The last gear of a model servo is also its output shaft. Heights are from the underside of its teeth. A 10-tooth pinion (module 0.6, 25°, shift 0.4), 10.8 mm away and 5.3 mm tall, must drive it at 2.5:1; above that a wheel comes within 3.35 mm of the shaft's axis. It turns in a 5 × 9 × 3 mm bearing from −0.1 mm, fixed by its bore, and a 6 × 10 × 3 mm bearing from 9.2 mm, fixed by its outside. A 3 mm potentiometer shaft with flats 2 mm apart rises inside to 6.9 mm and must follow without play. Horns fit a 23-tooth spline, 5.8 mm over tips and 5.2 mm at roots, from 13.6 to 17 mm, with a 2.6 × 8 mm tapping screw. Fixed ribs, rising from a deck at −2.7 mm to −0.4 mm and spanning radii 2.5 to 8.6 mm, must limit travel to 180°; their facing sides are 220° apart, measured round the side away from the pinion. At mid-travel the potentiometer's flats lie parallel to the line from the pinion to the shaft. Stall is 0.64 N m, with 80 N sideways at 17.3 mm; 50,000 yearly.

Teeth, bearing seats and spline must run true to one another, so I mould them as one piece in PA6-GF30. Three small gates sit in notches at the spline's end, where their stubs stay below the horn's seat.

The lower bearing goes inside the 25-tooth wheel, with 2.4 mm of rim left between its seat and the tooth roots. Both rings that turn are pressed by 0.03 mm. The shaft's 6.4 mm collar touches only the upper bearing's inner ring and clears the neighbouring wheel.

At the spline's root, with the screw's pilot inside, torsion is 16 × 640 × 5.2 / (π × (5.2⁴ − 2.05⁴)) ≈ 24 MPa. The 80 N acts 3.7 mm higher and adds 32 × 80 × 3.7 × 5.2 / (π × (5.2⁴ − 2.05⁴)) ≈ 22 MPa of bending. Together that is √(22² + 3 × 24²) ≈ 47 MPa, about half of what damp PA6-GF30 bears at room temperature.

A lug 40° wide under the wheel uses up the rest of the 220° between the ribs. At its 6 mm radius stall gives 107 N, or about 50 MPa on the 1.35 × 1.6 mm of face that meets a rib.

The potentiometer's socket has a funnel and light ribs that grip the flats only, so the shaft is driven without play and stays free along its flats. Across them the ribs hold it, so the potentiometer floats by 0.15 mm a side until its screw is tightened, and centres itself across the flats as it goes in. Along them nothing centres it as drawn: the socket is 3.3 mm long there for a 3 mm shaft, and turning the output only carries the error round. Screwed down up to 0.15 mm off, the shaft is forced sideways as the output turns. The socket must therefore close to 3.04 mm along the flats, 0.02 mm a side, with its funnel kept; then the potentiometer centres itself both ways as it goes in.

The part in build123d (millimetres):

```python
"""Output gear. The part's z = 0 is the underside of its teeth; the constants that end in _Z are heights above the servo's base."""

import math
from collections import namedtuple
from build123d import *

DRAFT = 0.5  # on the lug and in the screw's pilot
SHORT_DRAFT = 1  # the gate notches have three times this
LEAD_IN = 0.3
FIT_PLAY = 0.04  # across the flats of the potentiometer's socket, between its ribs
RING_PRESS = 0.03
CRUSH, CRUSH_R = 0.04, 0.3  # ribs on the flats of the potentiometer's socket
Mesh = namedtuple("Mesh", "module pinion wheel distance pressure_angle shift addenda dedendum")  # shift and dedendum: the pinion's; the wheel's shift follows from the distance
MESH_4 = Mesh(0.6, 10, 25, 10.8, 25, 0.4, (0.9, 1), 1.2)  # third to output gear
BACKLASH = 0.06  # in each mesh, half from either gear: room for the moulded centres and the run-out
WHEEL_DEDENDUM, TOOTH_ROOT_R = 1.2, 0.38  # in modules
WHEEL_Z, WHEEL_FACE = 24.9, 5  # output wheel
Bearing = namedtuple("Bearing", "bore outside width inner relief")  # inner: across the inner ring; relief: inside the outer ring
UPPER_BEARING, UPPER_BEARING_Z = Bearing(6, 10, 3, 7.2, 8.8), 34.1  # MR106
LOWER_BEARING, LOWER_BEARING_Z = Bearing(5, 9, 3, 6.2, 7.8), 24.8  # MR95
BEARING_RELIEF = 0.3
SHAFT_COLLAR_D = 6.4
LUG_R = 5.3
LUG_T = 1.35
LUG_H = 2
LUG_ANGLE = 40
SPLINE_TEETH, SPLINE_D, SPLINE_ROOT_D = 23, 5.8, 5.2  # JR 23-tooth servo spline
SPLINE_Z, SPLINE_L = 38.5, 3.4
GATES, GATE_NOTCH_W, GATE_SINK = 3, 1.2, 0.5  # notches in the spline's end keep the gates' stubs under the horn's seat
HORN_SCREW_L = 8
HORN_SCREW_PILOT = 2.05
POT_SHAFT_D = 3
POT_FLATS = 2
POT_FLOAT = 0.15  # a side: the shaft's play along its flats, and the potentiometer's in its pocket before its screw is tightened
POT_SOCKET_H = 4
POT_LEAD_IN = 0.4


def involute(angle):
    return math.tan(angle) - angle


def wheel_shift(mesh):
    alpha, teeth = math.radians(mesh.pressure_angle), mesh.pinion + mesh.wheel
    working = math.acos(mesh.module * teeth / 2 * math.cos(alpha) / mesh.distance)
    return (involute(working) - involute(alpha)) * teeth / 2 / math.tan(alpha) - mesh.shift


def lean(height, angle):
    return height * math.tan(math.radians(angle))


def polar(radius, angle):
    return radius * math.cos(math.radians(angle)), radius * math.sin(math.radians(angle))


SOCKET_Z = LOWER_BEARING_Z + LOWER_BEARING.width + BEARING_RELIEF
DOWN = (Align.CENTER, Align.CENTER, Align.MAX)


def level(z):
    return Plane.XY.offset(z)


def drafted(sketch, height, angle, end_r=0):
    """Each face of a level sketch extruded up (or down, if height is negative), its sides leaning in by angle and its far end rounded."""
    prisms = []
    for face in sketch.faces():
        with BuildPart() as prism:
            extrude(face, amount=height, dir=(0, 0, 1))
            sides = [f for f in prism.faces() if abs(f.normal_at().Z) < 0.5]
            draft(sides, Plane(face.center(), z_dir=(0, 0, height)), angle)
            if end_r:
                fillet(prism.edges().group_by(Axis.Z)[-1 if height > 0 else 0], end_r)
        prisms.append(prism.part)
    return prisms


def gear_sketch(mesh, teeth, shift, addendum, dedendum, first, z):
    """Involute spur teeth with full root fillets at height z, with one tooth centred on the angle first."""
    module, alpha = mesh.module, math.radians(mesh.pressure_angle)
    pitch_r, fillet_r = module * teeth / 2, module * TOOTH_ROOT_R
    base_r = pitch_r * math.cos(alpha)
    tip_r, root_r = pitch_r + module * (addendum + shift), pitch_r - module * (dedendum - shift)

    def half(r):
        on_pitch = (math.pi / 2 + 2 * shift * math.tan(alpha) - BACKLASH / 2 / module) / teeth
        return math.degrees(on_pitch + involute(alpha) - involute(math.acos(min(1, base_r / r))))

    centre_r = root_r + fillet_r
    radial = centre_r < math.hypot(base_r, fillet_r)  # the fillet ends under the base circle, where the flank is radial
    if radial:
        foot_r, root_angle = math.sqrt(centre_r**2 - fillet_r**2), half(base_r) + math.degrees(math.asin(fillet_r / centre_r))
    else:
        foot_r, root_angle = math.hypot(base_r, math.sqrt(centre_r**2 - base_r**2) - fillet_r), half(centre_r) + math.degrees(fillet_r / base_r)
    start_r = max(foot_r, base_r)
    flank = [start_r + (tip_r - start_r) * f for f in (0, 0.1, 0.3, 0.6, 1)]
    with BuildLine() as tooth:
        for side in (-1, 1):
            Spline(*(polar(r, side * half(r)) for r in flank))
            if radial:
                Line(polar(foot_r, side * half(base_r)), polar(base_r, side * half(base_r)))
            RadiusArc(polar(foot_r, side * half(foot_r)), polar(root_r, side * root_angle), side * fillet_r)
        ThreePointArc(*(polar(tip_r, side * half(tip_r)) for side in (-1, 0, 1)))
        ThreePointArc(*(polar(root_r, a) for a in (root_angle, 180 / teeth, 360 / teeth - root_angle)))
    with BuildSketch(level(z)) as gear:
        make_face([edge.rotate(Axis.Z, first + k * 360 / teeth) for k in range(teeth) for edge in tooth.edges()])
    return gear.sketch


def wheel_sketch(mesh, toward, z):
    """A gap points toward the pinion that drives it."""
    return gear_sketch(mesh, mesh.wheel, wheel_shift(mesh), mesh.addenda[1], WHEEL_DEDENDUM, toward + 180 / mesh.wheel, z)


def spline_sketch(grip, z):
    """JR 23-tooth serration, closed by grip on the diameter."""
    step = 360 / SPLINE_TEETH
    tooth = ((SPLINE_ROOT_D, -0.38), (SPLINE_D, -0.13), (SPLINE_D, 0.13), (SPLINE_ROOT_D, 0.38))
    with BuildSketch(level(z)) as spline:
        Polygon(*(polar((d - grip) / 2, 90 + (k + f) * step) for k in range(SPLINE_TEETH) for d, f in tooth), align=None)
    return spline.sketch


def sector_sketch(inner, outer, start, end, z, y=0):
    """Part of a ring about (0, y), between two angles."""
    angles = (start, (start + end) / 2, end)
    with BuildSketch(Plane((0, y, z))) as sector:
        with BuildLine():
            for r in (inner, outer):
                ThreePointArc(*(polar(r, a) for a in angles))
            for a in (start, end):
                Line(polar(inner, a), polar(outer, a))
        make_face()
    return sector.sketch


def rims(part, z, radius):
    """The circular edges of that radius at height z."""
    return [e for e in part.edges().filter_by(GeomType.CIRCLE) if abs(e.arc_center.Z - z) < 0.01 and abs(e.radius - radius) < 0.04]


collar, journal, spline = (z - WHEEL_Z for z in (UPPER_BEARING_Z, UPPER_BEARING_Z + UPPER_BEARING.width, SPLINE_Z))
seat, socket, top = LOWER_BEARING_Z + LOWER_BEARING.width - WHEEL_Z, SOCKET_Z - WHEEL_Z, spline + SPLINE_L
journal_r, seat_r, relief_r = (UPPER_BEARING.bore + RING_PRESS) / 2, (LOWER_BEARING.outside - RING_PRESS) / 2, LOWER_BEARING.relief / 2
socket_r = POT_SHAFT_D / 2 + POT_FLOAT
with BuildPart() as gear:
    extrude(wheel_sketch(MESH_4, -90, 0), amount=WHEEL_FACE, dir=(0, 0, 1))
    with BuildSketch(Plane.XZ):
        Polygon((0, WHEEL_FACE), (SHAFT_COLLAR_D / 2 + 0.04, WHEEL_FACE), (SHAFT_COLLAR_D / 2, collar), (journal_r, collar),
                (journal_r, journal), (SPLINE_D / 2 + 0.02, journal + 0.5), (SPLINE_D / 2 + 0.02, spline), (0, spline), align=None)
    revolve(axis=Axis.Z)
    fillet(rims(gear.part, WHEEL_FACE, SHAFT_COLLAR_D / 2 + 0.04), 0.25)
    extrude(spline_sketch(0, spline), amount=SPLINE_L - GATE_SINK, dir=(0, 0, 1))
    with Locations((0, 0, top)):
        Cone(SPLINE_ROOT_D / 2 - 0.05, SPLINE_ROOT_D / 2 - LEAD_IN, GATE_SINK, align=DOWN)
    with BuildSketch(level(top)):
        with PolarLocations(SPLINE_D / 3, GATES):
            Rectangle(SPLINE_D / 2, GATE_NOTCH_W)
    extrude(amount=-GATE_SINK, taper=3 * SHORT_DRAFT, mode=Mode.SUBTRACT)
    add(drafted(sector_sketch(LUG_R, LUG_R + LUG_T, 90 - LUG_ANGLE / 2, 90 + LUG_ANGLE / 2, 0), -LUG_H, DRAFT))

    # seat of the lower bearing, socket for the potentiometer with a funnel that turns its flats into line, pilot for the horn screw
    with BuildSketch(Plane.XZ):
        Polygon((0, 0), (seat_r + LEAD_IN, 0), (seat_r, LEAD_IN), (seat_r, seat), (relief_r, seat), (relief_r - 0.1, socket),
                (socket_r + POT_LEAD_IN, socket), (POT_FLATS / 2 - 0.1, socket + socket_r + POT_LEAD_IN - POT_FLATS / 2 + 0.1), (0, socket + POT_SOCKET_H / 2), align=None)
    revolve(axis=Axis.Z, mode=Mode.SUBTRACT)
    with BuildSketch(level(socket)):
        Circle(socket_r)  # the shaft is free along its flats
        Rectangle(POT_FLATS + FIT_PLAY, 2 * POT_SHAFT_D, mode=Mode.INTERSECT)
        with GridLocations(POT_FLATS - CRUSH + 2 * CRUSH_R, POT_SHAFT_D / 2, 2, 2):
            Circle(CRUSH_R, mode=Mode.SUBTRACT)  # light ribs on the flats leave the feedback no play
    extrude(amount=POT_SOCKET_H, mode=Mode.SUBTRACT)
    with Locations((0, 0, top)):
        Cone(HORN_SCREW_PILOT / 2 - lean(HORN_SCREW_L, DRAFT), HORN_SCREW_PILOT / 2, HORN_SCREW_L - 0.5, align=DOWN, mode=Mode.SUBTRACT)
        Cone(HORN_SCREW_PILOT / 2 - LEAD_IN, HORN_SCREW_PILOT / 2 + LEAD_IN, 2 * LEAD_IN, align=DOWN, mode=Mode.SUBTRACT)

result = gear.part
```
